In a crossed roller bearing, 32 steel rollers of Ø5 × 4.8 stand on a Ø62 circle in a square track of 5 × 5 mm, each with its axis at right angles to the next. One of these parts goes between each two rollers to keep them apart and upright; the surfaces there are 1.05 mm apart at their closest, and the full set must leave 0.4 to 0.6 mm of slack round the track, so that nothing binds and no part slips out. It runs slowly in grease, in dry or damp air, and 192,000 are needed a year.

At 192,000 a year a mould pays. The material is POM, which slides well on greased steel and hardly swells. PA6 slides well too, but conditioning it would set the slack for one humidity only. The 32 waists add up to 33 mm, and PA6 shrinks by about 0.7% from 50% humidity to dry: the slack would then grow by 0.23, and in very damp air fall by about as much. So PA6 can't keep it at 0.4 to 0.6. POM stays within about 0.2% either way, or 0.07 round the track. The parts rest in air of about 50% humidity before they are gauged and sorted in classes of 0.01, and the classes are mixed for a slack of 0.5, which then stays between 0.43 and 0.57.

The spacer is a Ø4 disc, 2.4 thick, so it is smaller than the 5 mm track. Each face has a hollow of Ø5.1, slightly wider than the roller, so the roller bears at the bottom. The two hollows cross at right angles, as the rollers do.

The waist between them is 1.03 in the middle class. That leaves about 0.018 at each place, or 0.58 round the track; with eight of the 32 from the next thicker class, 1.04, it is 0.5. Each hollow is 0.68 deep, more than all the slack together as long as that stays within 0.6, so a spacer can't leave its rollers. In PA6 that would fail in dry air, where 0.5 would grow to 0.73; in POM it holds, with 0.57 at most. A Ø1.4 hole holds grease.

The hollows lie at 45° to the gate on the rim, so the gate's vestige points into a corner of the track and clears the raceways.

CAD program (build123d, mm):

```python
"""Roller spacer, moulded in POM. A disc with a hollow in each face, crosswise, and a hole that holds grease."""

from build123d import *

ROLLER_D = 5
SPACER_D, SPACER_T, SPACER_WAIST, SPACER_HOLE_D = 4, 2.4, 1.03, 1.4  # the waist's middle class: thick and thin ones are mixed to leave 0.5 of slack round the whole track. In dry or damp air POM keeps it within 0.4 to 0.6, less than one hollow is deep
HOLLOW_D = ROLLER_D + 0.1  # the rollers bear in the bottom of the spacers' hollows
HOLLOW_ANGLE = 45  # from the spacer's gate, on +x, to its hollows: however it lies, the vestige points into a corner of the track, clear of the raceways

with BuildPart() as spacer:
    Cylinder(SPACER_D / 2, SPACER_T)
    for side, across in ((1, (90, 0, 0)), (-1, (0, 90, 0))):
        with Locations(Location((0, 0, side * (SPACER_WAIST + HOLLOW_D) / 2), HOLLOW_ANGLE)):
            Cylinder(HOLLOW_D / 2, ROLLER_D, rotation=across, mode=Mode.SUBTRACT)
    Hole(SPACER_HOLE_D / 2)

result = spacer.part
```
